- Two of these hold a pair of motors, one above and one below, on the end of a drone's arm. They stand 25 mm either side of the rotor axis.
- Arm: 30 mm round tube; its axis is the datum. A 3 mm hole in its top, at the middle of this piece, sets the angle.
- Motor plates: flat, their inner faces 25 mm above and below the axis, with 3.4 mm holes 19.5 mm to either side.
- Three motor leads, 2.4 mm thick and side by side, run along the arm with their centres 20 mm above the axis, and three more 20 mm below. They must pass.
- Load: 90 N of thrust per pair of clamps, with constant vibration.
- The pod must not turn or creep on the tube.
- 480 a year.

This piece grips the tube and spaces the motor plates at once, so it is a block 50 mm high, 47 mm wide and 8 mm long, milled from 6061. Each clamp carries only 45 N; grip and squareness matter more than strength.

The bore is 30.06 mm, with a 1.5 mm slit through one side. The M3 bolts that hold the motor plates pass through 3.4 mm holes at 19.5 mm, and the one on the slit side also draws the clamp shut. No extra clamp screw is needed.

Friction alone might creep under vibration, so a 3 mm hole above the bore takes a spring pin into the tube. It also sets the pod level.

Notches 14 mm wide and 7 mm deep, top and bottom, let the leads through: their undersides are at 18.8 mm and the notch floor at 18 mm. That leaves 3 mm of metal over the bore.

CAD program (CadQuery, mm):

```python
"""Pod clamp."""

import cadquery as cq

BOTH = (1, -1)
CLEAR = {2.2: 2.6, 2.5: 2.9, 2.9: 3.4, 3: 3.4, 4: 4.5, 5: 5.5}
LEAD_IN = 0.5
PIN_D = 3
TUBE_D = 30
BOLT_V, SLIT = 19.5, 1.5
SOCKET_PLAY = 0.06
POD_CLAMP_L = 8
POD_CLAMP_W = 47
POD_GAP = 50
NOTCH_W, NOTCH_H = 14, 7  # way for the phase leads


def tube_collar(bore, width, height, length, bolt, pinned=False, slit=True):
    """A collar round the x axis; the bolt on +y draws its slit shut. A pinned one has notches for the leads, and its pin in the upper notch."""
    clamp = (
        cq.Workplane("XY")
        .box(length, width, height)
        .edges("|X")
        .fillet(0.8)
        .faces(">X")
        .workplane(origin=(0, 0, 0))
        .cskHole(bore, bore + 2 * LEAD_IN, 90)
        .faces(">Z")
        .workplane(origin=(0, 0, 0))
        .pushPoints([(0, side * bolt) for side in BOTH])
        .hole(CLEAR[3])
    )
    if pinned:
        notches = (
            cq.Workplane("XY")
            .pushPoints([(0, 0, side * height / 2) for side in BOTH])
            .box(length, NOTCH_W, 2 * NOTCH_H)
            .edges("|X")
            .fillet(3.5)
        )
        clamp = (
            clamp.faces(">Z")
            .workplane(origin=(0, 0, 0))
            .hole(PIN_D, height / 2)
            .cut(notches)
        )
    if slit:
        clamp = clamp.cut(
            cq.Workplane("XY").box(2 * length, width, SLIT, centered=(True, False, True))
        )
    return clamp


def make_pod_clamp(slit=True):
    return tube_collar(TUBE_D + SOCKET_PLAY, POD_CLAMP_W, POD_GAP, POD_CLAMP_L, BOLT_V, pinned=True, slit=slit)


result = make_pod_clamp()
```
